On each side of a laboratory instrument, a coloured band shows between the front panel and the side covers. It follows the body's outline round the top and bottom corners. Please design that band; one shape should serve both sides.

The body is 700 mm high, with outer corners of 45 mm radius. The covers' front edges lie 15.3 mm behind the panel's back. Three M4 studs stand 22 mm out of the panel's back, 10 mm in from the body's side: one at mid height, the others 275 mm above and below. Top and base sheets begin 62 mm in from the side, and the side frame 72 mm in. The covers have seams 259 mm below and 271 mm above mid height, and the styling wants these lines carried across the band.

It bears no load beyond knocks and daily wiping with mild detergent. The room stays between 15 and 35 °C. 200 a year.

The edge is what people see, so the colour should go right through. I use green acrylic sheet, 15 mm thick, which leaves 0.3 mm in the gap. Cast sheet sold as 15 mm can be 1.9 mm thicker or thinner, and a thick one would hold the covers off. So 18 mm sheet, 15.8 mm at its thinnest, is milled to 15 mm, +0/-0.2, before it is cut. Laser cutting gives a clean edge and needs no tool at 200 a year.

The shape is a flat C. The upright is 18 mm wide. The corners have a 45 mm radius outside and 27 inside, so the width stays even round them. The two legs reach 61.5 mm in, half a millimetre short of the top and base sheets.

The three holes are 5 mm for M4 studs and are drilled in a jig, square to the face through the full thickness. Acrylic grows more than the metal panel: 275 mm x 0.000047 x 20 K = 0.26 mm between the middle and an end stud, within the 0.5 mm of play all round. Two notches, 1 x 1 mm, carry the cover seams across the outer edge. Turned half round about its upright, the same piece fits the other side.

The part in build123d (millimetres):

```python
"""Edge band. The green band between the front and the side covers; z = 0 is the middle of the body."""

from build123d import *

ADD, CUT, KEEP = Mode.ADD, Mode.SUBTRACT, Mode.INTERSECT
T_BAND = 15
WIDTH = 1335
BOTTOM = 15
TOP = 715
CORNER_R = 45
LOW_SEAM_Z = 106
HIGH_SEAM_Z = 636
BAND_W, BAND_LEG = 18, 61.5
BAND_STUD_X, BAND_STUD_Z = 10, (90, 365, 640)


def grid(*axes):
    """Every combination of the given coordinates."""
    points = [()]
    for axis in axes:
        points = [(*p, v) for p in points for v in (axis if isinstance(axis, (tuple, list)) else (axis,))]
    return points


def about(middle, half):
    return (middle - half, middle + half)


def front(y):
    """Sketch in x, z; a negative amount extrudes backward."""
    return Plane.XZ.offset(-y)


def span(u, v, r=0, mode=ADD):
    """A rectangle between two pairs of coordinates."""
    with Locations((sum(u) / 2, sum(v) / 2)):
        if r:
            RectangleRounded(abs(u[1] - u[0]), abs(v[1] - v[0]), r, mode=mode)
        else:
            Rectangle(abs(u[1] - u[0]), abs(v[1] - v[0]), mode=mode)


def discs(points, d, mode=CUT):
    with Locations(*points):
        Circle(d / 2, mode=mode)


half = (TOP - BOTTOM) / 2
with BuildPart() as part:
    with BuildSketch(front(0)):
        span((0, WIDTH), about(0, half), CORNER_R)
        span((BAND_W, WIDTH), about(0, half - BAND_W), CORNER_R - BAND_W, CUT)
        span((0, BAND_LEG), about(0, half), mode=KEEP)
        discs(grid(BAND_STUD_X, [z - BOTTOM - half for z in BAND_STUD_Z]), 5)
        for z in (LOW_SEAM_Z, HIGH_SEAM_Z):
            span((0, 1), about(z - BOTTOM - half, 0.5), mode=CUT)  # the covers' seams run on through it
    extrude(amount=-T_BAND)

result = part.part
```
